A drone's frame has two flat decks, each 2.5 mm thick, with 64 mm between them. We need an upright piece that makes them work as one beam; one stands on each side, 120 a year. Measured forward from the craft's centre, both decks have slots of 16.1 x 2.7 mm at 12, 88 and 164 mm, and there is room from -10 to 220 mm. Leads up to 6.5 mm thick cross the piece 12 to 37 mm above the lower deck, between 13 and 62 mm and between 95 and 160 mm. In a 3 g landing each piece carries about 180 N of shear. The upper deck must lift off for service.

The job is shear between two flat plates, so a flat sheet on edge does it. I rout it from 2.5 mm phenolic laminate, 208 mm long and 64 mm high, with three 16 mm tabs top and bottom that end flush with the decks' outer faces. The lower tabs are bonded and the upper ones only plugged in, so the upper deck comes off.

A router leaves a radius in each inner corner, which would hold the shoulders off the deck. Round reliefs of 3.4 mm beside every tab prevent that.

Two windows, 58 and 80 mm long and 30 high, let the leads through. They sit low, where the leads are, and leave 24 mm of sheet above and 10 below. The upper strip takes most of the shear: about 167 N x 40 mm over a section modulus of 240 mm³ gives 28 MPa at the long window, which the laminate carries.

The part in FreeCAD (millimetres):

```python
"""Frame web. Stands between the decks, and makes one beam of them. It is drawn lying flat: x runs forward from the craft's centre,
y upward from halfway between the decks, 32 mm above the lower one."""

import FreeCAD as App
import Part
from FreeCAD import Vector

SOCKET_H = 64
PLATE_T = 2.5
WEB_X = (-4, 204)
WEB_TAB = 16
WEB_TABS = (12, 88, 164)
WEB_WINDOWS = [(41, -7, 58, 30), (128, -7, 80, 30)]
TAB_RELIEF = 3.4


def long_side(way):
    """Edges of the lower long side, running forward (way = 1), or of the upper one, running back (way = -1)."""
    y = -way * SOCKET_H / 2
    tip = -way * (SOCKET_H / 2 + PLATE_T)
    deep = y + way * TAB_RELIEF / 2
    first, last = WEB_X[::way]
    edges = []
    start = Vector(first, y, 0)
    for x in WEB_TABS[::way]:
        near, far = x - way * WEB_TAB / 2, x + way * WEB_TAB / 2
        a = Vector(near - way * TAB_RELIEF, y, 0)
        b = Vector(near, y, 0)
        c = Vector(near, tip, 0)
        d = Vector(far, tip, 0)
        e = Vector(far, y, 0)
        f = Vector(far + way * TAB_RELIEF, y, 0)
        edges += [
            Part.LineSegment(start, a).toShape(),
            Part.Arc(a, Vector(near - way * TAB_RELIEF / 2, deep, 0), b).toShape(),
            Part.LineSegment(b, c).toShape(),
            Part.LineSegment(c, d).toShape(),
            Part.LineSegment(d, e).toShape(),
            Part.Arc(e, Vector(far + way * TAB_RELIEF / 2, deep, 0), f).toShape(),
        ]
        start = f
    edges.append(Part.LineSegment(start, Vector(last, y, 0)).toShape())
    return edges


def windows(rows, r=8):
    """Rounded windows, as solids to cut from the plate."""
    solids = []
    for x, y, length, width in rows:
        box = Part.makeBox(length, width, PLATE_T + 2, Vector(x - length / 2, y - width / 2, -1))
        upright = [e for e in box.Edges if e.BoundBox.ZLength > PLATE_T]
        solids.append(box.makeFillet(r, upright))
    return solids


front = Part.LineSegment(Vector(WEB_X[1], -SOCKET_H / 2, 0), Vector(WEB_X[1], SOCKET_H / 2, 0)).toShape()
back = Part.LineSegment(Vector(WEB_X[0], SOCKET_H / 2, 0), Vector(WEB_X[0], -SOCKET_H / 2, 0)).toShape()
outline = Part.Wire(long_side(1) + [front] + long_side(-1) + [back])
web = Part.Face(outline).extrude(Vector(0, 0, PLATE_T))
for window in windows(WEB_WINDOWS):
    web = web.cut(window)

result = web
Part.show(result)
```
